This cover closes a right-leg joint drive of an exoskeleton over a 60 mm motor bell that turns at up to 3,500 rpm. Measured from the joint's axis and the housing's shoulder, the housing is 93 mm across above the 97 mm rim that forms the shoulder, with M3 threads 4.5 mm up, at the rear, straight down and 50° forward of straight up; the bell ends at 75 mm, a supply socket (15 mm barrel with flats 13.4 mm apart, 21 mm deep behind its panel, 17 mm nut) sits at 53 mm radius, 30° to the rear of up, with its panel's face at 49 mm, and wires arrive through a 22 × 8 mm slot 53.5 mm up the leg, in an arm 6 mm below the shoulder. A cable of up to 7 mm leaves at the far end; its jacket ends there, and inside the cover only two 2.7 mm cores and a 2.5 mm signal lead run on. The cover may reach 105 mm from the shoulder, and 60 a year see dry indoor use with knocks from door frames.

Wires must get from the socket side to the far end, past a spinning bell. I give them a closed duct of 7 mm bore, built into the cover. Beside the bell its wall stays 32 mm from the axis, which leaves 2 mm. The taper is too slim there to hide the duct, which stands out of it as a hump up to 6 mm high; a knock on the hump meets only the duct's 1.5 mm wall.

A duct like that can't be pulled from a simple mould, and 60 a year don't repay a complex one. So the cover is laser-sintered PA12, with 2 mm walls, 1.5 mm round the duct and 3 mm at the socket.

The barrel is 98 mm outside and slips over the housing with 0.5 mm all round. From 39 mm above the shoulder it tapers to a rounded 54 mm square, 94 mm from the shoulder, so that less of it catches on door frames. The cable leaves there through a 10 mm hole for a grommet.

On the upper side a ridge covers the wire slot and leads to the socket. The cut-out has the socket's two flats, which stop it turning, and a 26 mm scoop round it takes the plug and a ring spanner.

CAD program (build123d, mm):

```python
"""Right cone: the drive's cover, drawn as its left twin and mirrored at the end.
Z runs outward along the joint's axis, and z = 0 lies 9 mm below the housing's shoulder. Y runs up the leg; the rear is at +X in the twin and at -X in the result."""

import math
from functools import cache
from build123d import *

CLEAR = {3: 3.4, 4: 4.5, 5: 5.5, 6: 6.6, 8: 8.4}
HOUSING_RIM_D = 97
RIM_Z = 9
CONE_D, CONE_WALL, CONE_TAPER_Z, CONE_TIP_Z, TIP_W, TIP_R = 98, 2, 48, 103, 54, 19
FACET_ANGLE, FACET_R, FACET_SLOPE = -45, 47.5, 18  # the flat on the taper's upper front corner
RIDGE, RIDGE_Z = [(-14, 30, 0), (-14, 60, 6), (40, 60, 13), (45, 12, 0)], (3.5, 50)  # it carries wires and socket
RIB_W, RIB_Y, RIB_END = 24, (50, 64), 37  # stands on the ridge, over the wires
SOCKET_R, SOCKET_ANGLE, SOCKET_Z, SOCKET_WALL, SOCKET_BOSS_R, SCOOP_R = 53, 30, 58, 3, 12, 13  # the scoop takes the plug, and a ring spanner for the socket's nut
SOCKET_D = 15
SOCKET_FLATS = 13.4
GROMMET_R, GROMMET_HOLE, CONE_SCREW_Z, CONE_SCREW_ANGLES = 16, 10, 13.5, (-50, 90, 180)  # from up the link toward the rear
DUCT_ANGLE, DUCT_BORE, DUCT_WALL, DUCT_BEND, DUCT_WELL = 50, 7, 1.5, 8, (13, 89)  # a closed way past the rotor, from a well under the grommet
DUCT = [(GROMMET_R, 94), (37, 92), (37, 53)]  # radius and height


def polar(radius, angles):
    """Points on a circle, by their angles from +Y toward +X."""
    return [(radius * math.sin(math.radians(a)), radius * math.cos(math.radians(a))) for a in angles]


GROMMET_AT = polar(GROMMET_R, [DUCT_ANGLE])[0]
WIRE_SLOT = (22, 8)
WIRE_SLOT_Y = 53.5
UP = (Align.CENTER, Align.CENTER, Align.MIN)


def level(z, down=False):
    """The plane at height z; with down, its normal points to -Z and X stays."""
    return Plane((0, 0, z), (1, 0, 0), (0, 0, -1 if down else 1))


def on(z, points, down=False):
    """Places at these points of the plane at height z, looking up or down."""
    return [Location(Plane((x, y, z), (1, 0, 0), (0, 0, -1 if down else 1))) for x, y in points]


def radial(radius, z, angle):
    """A place on a cylinder about Z, looking outward."""
    return Rot(0, 0, angle) * Location(Plane((radius, 0, z), (0, 0, 1), (1, 0, 0)))


def outline(corners):
    """A flat face inside corners (x, y, radius)."""
    with BuildSketch() as sketch:
        with BuildLine():
            Polyline([c[:2] for c in corners], close=True)
        make_face()
        for x, y, radius in corners:
            if radius:
                fillet(sketch.vertices().sort_by_distance((x, y, 0))[0], radius)
    face = sketch.face()
    return face if face.normal_at().Z > 0 else -face


def cone_skin(inset, bottom):
    """The left cover's outer form, or with inset the room inside: barrel, faceted taper, wire ridge with its rib, and socket boss."""
    radius, tip_z, socket = CONE_D / 2 - inset, CONE_TIP_Z - inset, polar(SOCKET_R, [SOCKET_ANGLE])[0]
    tip = Wire(outline([(x * (TIP_W / 2 - inset * 0.7), y * (TIP_W / 2 - inset * 0.7), TIP_R - inset * 0.7) for x, y in ((1, 1), (-1, 1), (-1, -1), (1, -1))]).edges())
    creases = [a + side * 14 for a in range(0, 360, 90) for side in (-1, 1)]
    base = Wire([Edge.make_circle(radius, start_angle=a, end_angle=b) for a, b in zip(creases, creases[1:] + [creases[0] + 360])])
    with BuildPart() as part:
        add(Solid.make_loft([Pos(0, 0, bottom) * base, Pos(0, 0, CONE_TAPER_Z - inset * 0.2) * base, Pos(0, 0, tip_z) * tip], ruled=True))
        fillet(part.faces().sort_by(Axis.Z)[-1].edges(), 4 - inset)
        with Locations(radial(FACET_R - inset, CONE_TAPER_Z, 90 - FACET_ANGLE) * Rot(0, FACET_SLOPE, 0)):
            Box(2 * CONE_TIP_Z, CONE_D, 10, align=UP, mode=Mode.SUBTRACT)
        with BuildPart() as ridge:
            with BuildSketch(level(RIDGE_Z[0] + inset)):
                add(outline(RIDGE))
                if inset:
                    offset(amount=-inset, kind=Kind.INTERSECTION)
            extrude(amount=RIDGE_Z[1] - RIDGE_Z[0] - 2 * inset)
            fillet(ridge.faces().sort_by(Axis.Z)[-1].edges(), 5 - inset)
        with BuildPart() as rib:
            with Locations((0, sum(RIB_Y) / 2, RIDGE_Z[0] + inset)):
                Box(RIB_W - 2 * inset, RIB_Y[1] - RIB_Y[0] - 2 * inset, RIB_END - RIDGE_Z[0] - 2 * inset, align=UP)
            fillet(rib.edges().group_by(Axis.Y)[-1].sort_by(Axis.Z)[1:], 3 - inset)
        with Locations((*socket, RIM_Z + 3)):
            Cylinder(SOCKET_BOSS_R - inset, SOCKET_Z - RIM_Z - 3 - SOCKET_WALL * bool(inset), align=UP)
        with Locations((*socket, SOCKET_Z - SOCKET_WALL * bool(inset))):
            Cylinder(SCOOP_R + inset * 0.9, CONE_TIP_Z, align=UP, mode=Mode.SUBTRACT)
    return part.part


def duct(wall):
    """The way of the outgoing lead; with wall, the tube round it"""
    upright, (well_d, floor) = Plane((0, 0, 0), (*polar(1, [DUCT_ANGLE])[0], 0), (*polar(1, [DUCT_ANGLE + 90])[0], 0)), DUCT_WELL
    with BuildPart() as part:
        with BuildLine(upright) as way:
            FilletPolyline(DUCT, radius=DUCT_BEND)
        with BuildSketch(Plane(way.line @ 0, z_dir=way.line % 0)):
            Circle(DUCT_BORE / 2 + wall)
        sweep()
        with Locations((*GROMMET_AT, floor - wall)):
            Cylinder(well_d / 2 + wall, CONE_TIP_Z - CONE_WALL - floor + 2 * wall, align=UP)
    return part.part


def socket_section(play=0):
    """The socket's barrel; with play a side, the size 2B cut-out of its panel."""
    with BuildSketch() as sketch:
        Circle(SOCKET_D / 2 + play)
        Rectangle(SOCKET_FLATS + 2 * play, 2 * SOCKET_D, mode=Mode.INTERSECT)
    return sketch.sketch


def socket_hole(wall):
    """The cut-out through a printed wall whose outer face is z = 0."""
    return extrude(socket_section(0.15), -wall - 0.5, mode=Mode.PRIVATE)


@cache
def make_left_cone():
    with BuildPart() as part:
        add(cone_skin(0, RIM_Z))
        add(cone_skin(CONE_WALL, RIM_Z - 1), mode=Mode.SUBTRACT)
        add(duct(DUCT_WALL))
        add(duct(0), mode=Mode.SUBTRACT)
        Cylinder(HOUSING_RIM_D / 2 + 0.3, RIM_Z, align=UP, mode=Mode.SUBTRACT)
        with BuildSketch():  # the ridge's floor is open over the wire slot
            RectangleRounded(WIRE_SLOT[0], 2 * WIRE_SLOT_Y + WIRE_SLOT[1], WIRE_SLOT[1] / 2)
        extrude(amount=RIM_Z - 1, mode=Mode.SUBTRACT)
        with Locations(on(SOCKET_Z, polar(SOCKET_R, [SOCKET_ANGLE]))):
            add(socket_hole(SOCKET_WALL), mode=Mode.SUBTRACT)
        for place, d in (
            (on(CONE_TIP_Z, [GROMMET_AT]), GROMMET_HOLE),
            ([radial(CONE_D / 2, CONE_SCREW_Z, 90 - a) for a in CONE_SCREW_ANGLES], CLEAR[3]),
        ):
            with Locations(place):
                Hole(d / 2, SOCKET_WALL + 0.5)
    return part.part


result = mirror(make_left_cone(), Plane.YZ)
```
